This part closes the undriven end of a vacuum robot's brush roller and carries its bearing pin. The roller is a plastic tube 24 mm across with a hexagonal bore 14 mm across flats; three soft blades slide in grooves that open at its end, their feet starting 9 mm from the axis. Measured outward from the tube's end, a 3 × 7 × 3 mm ball bearing sits at 4.8 to 7.8 mm in a fixed block whose face is also at 4.8 mm. It runs on a 3 × 14 mm steel pin that ends flush with its far side. A felt washer, 7.7 mm bore, 15 mm outside and 2 mm thick, must turn with the roller just inside the block to keep hair out. A jammed roller can load this end with 12.5 N sideways at 1,200 rpm or less. 200,000 a year.

Four jobs meet here: plug the tube, hold the pin, keep the blades in and carry the felt. One acetal moulding does them all; it is tough enough to keep its grip on pressed parts.

A hexagon plug, 14.09 mm across flats for its first 3 mm, presses into the 14 mm bore. Another 5 mm tapers by 1° as a lead-in. The flange is 22 mm across, so it stands in front of the blade feet and they cannot slide out, yet it stays inside the tube's outline.

The pin presses into a 2.96 mm bore and is held over 11 mm. The bearing's middle is only 1.5 mm beyond, so the 12.5 N bends it with just 19 N·mm.

An 8.24 mm collar stretches the felt's bore and makes it turn with the roller. A smaller step, 4.2 mm across, touches only the bearing's inner ring. A ring-shaped recess from the inner end leaves walls of 1.6 to 2 mm at the flats, so the thick plug does not sink and lose its fit.

The part in build123d (millimetres):

```python
"""Idle cap."""

import math
from build123d import *

CUT = Mode.SUBTRACT
CORE_R = 12
BLADE_ROOT = 36


def polar(r, angle, at=(0, 0)):
    return at[0] + r * math.cos(math.radians(angle)), at[1] + r * math.sin(math.radians(angle))


def outline(points, z=0.0, r=0.0):
    """A polygon at height z; a point's third number, or r, rounds its corner."""
    if sum(a[0] * b[1] - a[1] * b[0] for a, b in zip(points, [*points[1:], points[0]])) < 0:
        points = points[::-1]
    spots, corners, edges = [Vector(p[0], p[1], z) for p in points], [], []
    for k, at in enumerate(spots):
        radius = points[k][2] if len(points[k]) > 2 else r
        u, v = (spots[k - 1] - at).normalized(), (spots[(k + 1) % len(spots)] - at).normalized()
        half = math.radians(u.get_angle(v)) / 2
        run = radius / math.tan(half)
        corners.append((at + u * run, at + (u + v).normalized() * (radius / math.sin(half) - radius), at + v * run) if radius else (at,))
    for corner, following in zip(corners, [*corners[1:], corners[0]]):
        if len(corner) > 1:
            edges.append(Edge.make_three_point_arc(*corner))
        edges.append(Edge.make_line(corner[-1], following[0]))
    return Face(Wire(edges))


def disc(r, at=(0, 0), z=0.0):
    return Face(Wire.make_circle(r, Plane((at[0], at[1], z))))


def hexagon(flats, z=0.0):
    return outline([polar(flats / math.sqrt(3), 60 * k) for k in range(6)], z)


def radial(points, angle=0.0, at=(0, 0), r=0.0):
    """A section (r, z) in the upright plane that leaves the point at in that direction."""
    return Plane((*at, 0), (*polar(1, angle), 0), (*polar(1, angle - 90), 0)) * outline(points, r=r)


def upright(at):
    return Axis((*at, 0), (0, 0, 1))


def turned(points, spots=((0, 0),), mode=Mode.ADD):
    """Revolves a section (r, z) about an upright axis at each spot."""
    add([revolve(radial(points, at=at), upright(at), mode=Mode.PRIVATE) for at in spots], mode=mode)


CORE_BORE = 14


def cap_plug():
    """Flange and hexagon plug; the roller's tube ends at z = 0, and z points outward."""
    extrude(disc(CORE_R - 1), 2.5)
    extrude(Rot(0, 0, BLADE_ROOT + 30) * hexagon(CORE_BORE + 0.09), -3)
    extrude(Rot(0, 0, BLADE_ROOT + 30) * hexagon(CORE_BORE + 0.09, -3), -5, taper=1)


with BuildPart() as cap:
    cap_plug()
    turned([(0, 2.5), (4.12, 2.5), (4.12, 4.5), (2.1, 4.5), (2.1, 4.8), (0, 4.8)])
    turned([(3.1, -8), (5.3, -8), (5.1, 0), (3.3, 0)], mode=CUT)
    extrude(disc(1.48, z=-8), 13, mode=CUT)

result = cap.part
```
